Above the top contact of an outdoor fuse cutout, something must reach forward and take the thrust of the contact's coil spring. It is clamped by an M8 bolt on a steel plate 28 mm wide that ends 14 mm ahead of the bolt's axis and turns up 18 mm behind it, with two 3 mm pins 8.5 mm ahead and 8 mm to either side. The spring, 28 mm outside and 23.6 mm inside, stands 98 mm ahead of the bolt and must stay centred there; it pushes up with 68 N, and with 80 N each time the holder snaps in, while the 28 mm wide contact strip moves below it. Annual need: 30,000.

This is a cantilever: the spring lifts it off the plate, so only the bolt holds it down, and 80 N acting 98 mm ahead of the bolt makes 7.8 N m. A flat strip 38 mm wide and 1.9 mm thick would see about 340 MPa and yield in DC01. Folding the same sheet into a channel 15.5 mm deep brings it down to about 35 MPa, so the hood is a channel, made in a progressive die and galvanised.

Its walls stand 34.2 mm apart inside, which clears the 28 mm plate, spring and contact strip.

Four pegs of 5 mm, half-sheared 1.1 mm down from the roof, stand inside the spring and centre it with 0.5 mm of play. They need no extra piece and no weld.

The channel is 133.5 mm long, from just behind the bolt to beyond the spring. It has a 9 mm hole for the bolt and two of 3.2 mm for the pins. A short rib is pressed into the roof, and the wall corners are rounded.

The model, in build123d:

```python
"""Hood. Its length lies along y, with the open front toward -y.

The bolt's axis is at y = 51.75, and the roof rests on the plate at z = 142.63.
"""

from math import cos, radians, sin, sqrt
from build123d import *

CAST_DRAFT = 1.5
BOLT_HOLE = 9
BOLT_X = 51.5
DOWELS = [(60, -8), (60, 8)]
DOWEL_HOLE = 3.2
HOUSING_END = 134
COVER = 4
TONGUE_Z = HOUSING_END - COVER
JOURNAL, LEAN = (111.5, -168.5), 1.2
TUBE_X = 32.5
CAP_BALL_Z = 16
CAP_BALL_R = 12.7
CAP_Z = 257
STRIP_T = 1.52
BRACKET_T = 4.76
CORNER_R = 3
STOP_T = 6.35
HOOD_T, HOOD_R, HOOD_W, HOOD_H, HOOD_X, HOOD_CORNER = 1.9, 3, 38, 15.5, (36.5, 170), 4
HOOD_RIB_X, HOOD_RIB = 72, (16, 8, 3, 1)  # length, width and corner of the flat top; height
DOME_D, DOME_H = 14, 4  # a dome in the contact strip, not in the hood; it sets the spring's place
PEG_D, PEG_H, PEG_R, PEG_ANGLE = 5, 1.1, 8.8, 35  # four half-sheared pegs centre the spring in the hood
SEAT_TILT = 2
DOWN = (Align.CENTER, Align.CENTER, Align.MAX)


def step(point, length, angle):
    """The point that lies a length away in the side view, at an angle from +x toward +z."""
    return point[0] + length * cos(radians(angle)), point[1] + length * sin(radians(angle))


HOOD_UNDER = TONGUE_Z + STOP_T + STRIP_T + BRACKET_T
HOOD_TOP = HOOD_UNDER + HOOD_T
BALL = step(step(JOURNAL, TUBE_X, -LEAN), CAP_Z + CAP_BALL_Z, 90 - LEAN)
SEAT = step(BALL, CAP_BALL_R * sqrt(2) - DOME_D / 2 - DOME_H + STRIP_T / 2, 90 + SEAT_TILT)
HOOD_Y, HOOD_Z = (HOOD_W - HOOD_T) / 2, HOOD_TOP - HOOD_T / 2
HOOD = [(-HOOD_Y, HOOD_TOP - HOOD_H), (-HOOD_Y, HOOD_Z, HOOD_R), (HOOD_Y, HOOD_Z, HOOD_R), (HOOD_Y, HOOD_TOP - HOOD_H)]
PEG_PLACES = [step((SEAT[0], 0), r, angle) for r in (PEG_R, -PEG_R) for angle in (PEG_ANGLE, -PEG_ANGLE)]
HOOD_L, HOOD_MID = HOOD_X[1] - HOOD_X[0], sum(HOOD_X) / 2


def outline(points, plane=Plane.XZ):
    """A sketch through corners, rounded where they have a radius."""
    with BuildSketch(plane) as sketch:
        Polygon(*[p[:2] for p in points], align=None)
        for u, v, *radius in points:
            if radius:
                fillet(sketch.vertices().sort_by_distance((u, v, 0))[0], radius[0])
    return sketch.sketch


def band(path, t, plane=Plane.XZ):
    """The edge view of a strip of thickness t along a middle line."""
    points = [Vector(p[:2]) for p in path]
    lefts = [(b - a).normalized().rotate(Axis.Z, 90) for a, b in zip(points, points[1:])]
    sides = {1: [], -1: []}
    for p, corner, a, b in zip(points, path, lefts[:1] + lefts, lefts + lefts[-1:]):
        for side, edge in sides.items():
            q = p + (a + b) * (side * t / 2 / (1 + a.dot(b)))
            edge.append((q.X, q.Y, *[r + t * (side * a.cross(b).Z < 0) for r in corner[2:]]))
    return outline(sides[-1] + sides[1][::-1], plane)


def tapered(sketch, depth, angle=CAST_DRAFT):
    """A sketch extruded with draft on all its walls."""
    face = sketch.face()
    prism = Solid.extrude(face, face.normal_at() * depth)
    return prism.draft(prism.faces().filter_by(Plane(face), reverse=True), Plane(face), angle) if angle else prism


def strip(path, t, width, corners=(CORNER_R, CORNER_R)):
    """A bent strip with rounded corners at both ends."""
    extrude(band(path, t), width / 2, both=True)
    for (x, z), radius in zip((path[0], path[-1]), corners):
        fillet([min(edges(), key=lambda e: (e.center() - Vector(x, y, z)).length) for y in (-width / 2, width / 2)], radius)


def emboss(middle, t, length, width, corner, h):
    """A boss with a flat top and walls at 45 degrees, pressed up from a sheet's middle plane."""
    for side, mode in ((1, Mode.ADD), (-1, Mode.SUBTRACT)):
        with BuildSketch(Plane(middle).offset(side * t / 2), mode=Mode.PRIVATE) as foot:
            Circle(corner + h) if length == 2 * corner else RectangleRounded(length + 2 * h, width + 2 * h, corner + h)
        add(tapered(foot.sketch, h, 45), mode=mode)


def pierce(place, size, depth=20, square=False):
    with Locations(place):
        Box(size, size, depth, mode=Mode.SUBTRACT) if square else Cylinder(size / 2, depth, mode=Mode.SUBTRACT)


with BuildPart() as part:
    strip(HOOD, HOOD_T, HOOD_L, (HOOD_CORNER, HOOD_CORNER))
    emboss(Pos(0, HOOD_MID - HOOD_RIB_X, HOOD_Z) * Rot(0, 0, 90), HOOD_T, *HOOD_RIB)
    for z, mode in ((HOOD_UNDER, Mode.ADD), (HOOD_TOP, Mode.SUBTRACT)):
        with Locations([(y, HOOD_MID - x, z) for x, y in PEG_PLACES]):
            Cylinder(PEG_D / 2, PEG_H, align=DOWN, mode=mode)
    pierce((0, HOOD_MID - BOLT_X, HOOD_TOP), BOLT_HOLE)
    pierce([(y, HOOD_MID - x, HOOD_TOP) for x, y in DOWELS], DOWEL_HOLE)

result = part.part
```
